At the foot of a gantry's ram the gripper's air hose and signal cable plug in. This part holds the two panel sockets on the ram's back.

Datum: midpoint between the sockets.

- Signal socket: 16 mm thread, nut 19 across flats. Air union: 14 mm thread, nut 17 across flats. They sit 15 mm either side of the datum.
- The ram is a steel tube with a 6 mm wall, 90 wide, with corners of 8 mm radius. Behind each socket it has a 25 mm hole.
- A flange lies 23 mm below the datum. The beam's underside comes down to 42 mm above it.
- The sockets can't be reached from inside the ram, so they must be fitted beforehand.
- Load: plugging by hand, about 100 N.
- 120 a year, indoors.

The nuts can't be turned inside the ram, so both sockets are tightened on a loose plate, whose nuts then pass through the 25 mm holes. The larger nut measures 22 mm over its corners.

The plate is 5 mm S235, laser-cut, drilled and zinc plated. It is 72 mm wide because the ram's back is flat for only 74 mm between its corner radii. It reaches 15 mm below the datum, 8 mm clear of the flange, and 32 mm above, 10 mm clear of the beam.

The socket holes are 16.4 and 14.4 mm, 0.4 mm over the threads.

Two countersunk M4 screws hold it, 54 mm apart and 23 mm above the sockets, where the tube's wall is whole. Their heads lie flush, and 5 mm leaves about 2.7 mm of steel under the countersink.

The part in build123d (millimetres):

```python
"""Tool socket plate."""

from typing import NamedTuple
from build123d import *

UP = (0, 0, 1)
DOWN = (0, 0, -1)
BOTH = (-1, 1)
PITCH = {3: 0.5, 4: 0.7, 6: 1, 8: 1.25, 10: 1.5, 12: 1, 16: 2}  # M12 is a fine thread
CLEARANCE = {3: 3.4, 4: 4.5, 6: 6.6, 8: 9, 10: 11}
COUNTERBORE = {3: (6, 3), 6: (11, 7), 8: (15, 9), 10: (18, 11)}  # diameter, depth
SUNK_HEAD = {4: (9, 2.5), 8: (18, 5)}  # ISO 10642: diameter, key
LEAD_IN = 0.5
TOOL_SOCKET_X = (-15, 15)
TOOL_PLATE_W, TOOL_PLATE_SPAN, TOOL_PLATE_SCREWS = 72, (-15, 32), (54, 23)  # from the sockets' height
THIN_PLATE = 5
SIGNAL_D = 16
AIR_D = 14


def facing(at, z, x=None):
    return Plane(at, x_dir=x, z_dir=z).location


class Holes(NamedTuple):
    kind: str  # tapped, clear, counterbored, countersunk, reamed or drilled
    d: float  # the screw's, the pin's or the hole's
    way: tuple
    at: list  # their mouths
    depth: float
    blind: bool = False
    bore: tuple = None  # a counterbore other than the usual one

    @property
    def counterbore(self):
        return self.bore or COUNTERBORE[self.d]

    @property
    def core(self):
        return round(self.d - (PITCH[self.d] if self.kind == "tapped" else 0.2) + 0.01, 1)

    @property
    def mouths(self):
        return [facing(at, -Vector(self.way)) for at in self.at]


def drill(table):
    for h in table.values():
        with Locations(*h.mouths):
            if h.kind == "counterbored":
                CounterBoreHole(CLEARANCE[h.d] / 2, h.counterbore[0] / 2, h.counterbore[1], h.depth)
            elif h.kind == "countersunk":
                CounterSinkHole(CLEARANCE[h.d] / 2, SUNK_HEAD[h.d][0] / 2, h.depth, 90)
            elif h.kind == "reamed" and h.blind:
                CounterSinkHole(h.d / 2, h.d / 2 + LEAD_IN, h.depth, 90)
                Hole(h.core / 2, h.depth + 0.5)
            else:
                Hole((CLEARANCE[h.d] if h.kind == "clear" else h.d) / 2, h.depth)
            if h.kind == "tapped" and h.blind:
                Hole(h.core / 2, h.depth + 3 * PITCH[h.d])


TOOL_PLATE_SPOTS = [(s * TOOL_PLATE_SCREWS[0] / 2, TOOL_PLATE_SCREWS[1]) for s in BOTH]
TOOL_PLATE_HOLES = {"screws": Holes("countersunk", 4, DOWN, [(x, y, THIN_PLATE) for x, y in TOOL_PLATE_SPOTS], THIN_PLATE)}


def rounded(corners, radius):
    with BuildSketch() as outline:
        Polygon(*corners, align=None)
        if radius:
            fillet(outline.vertices(), radius)
    return outline.sketch


def span(x0, x1, y0, y1, radius=0):
    return rounded([(x0, y0), (x1, y0), (x1, y1), (x0, y1)], radius)


def tool_plate_outline():
    with BuildSketch() as outline:
        add(span(-TOOL_PLATE_W / 2, TOOL_PLATE_W / 2, *TOOL_PLATE_SPAN, 3))
        for x, diameter in zip(TOOL_SOCKET_X, (SIGNAL_D, AIR_D)):
            with Locations((x, 0)):
                Circle(diameter / 2 + 0.2, mode=Mode.SUBTRACT)
    return outline.sketch


outline = tool_plate_outline()
thickness = THIN_PLATE
holes = TOOL_PLATE_HOLES
base = 0

with BuildPart() as piece:
    extrude(Plane.XY.offset(base) * outline, amount=thickness, dir=UP)
    drill(holes)

result = piece.part
```
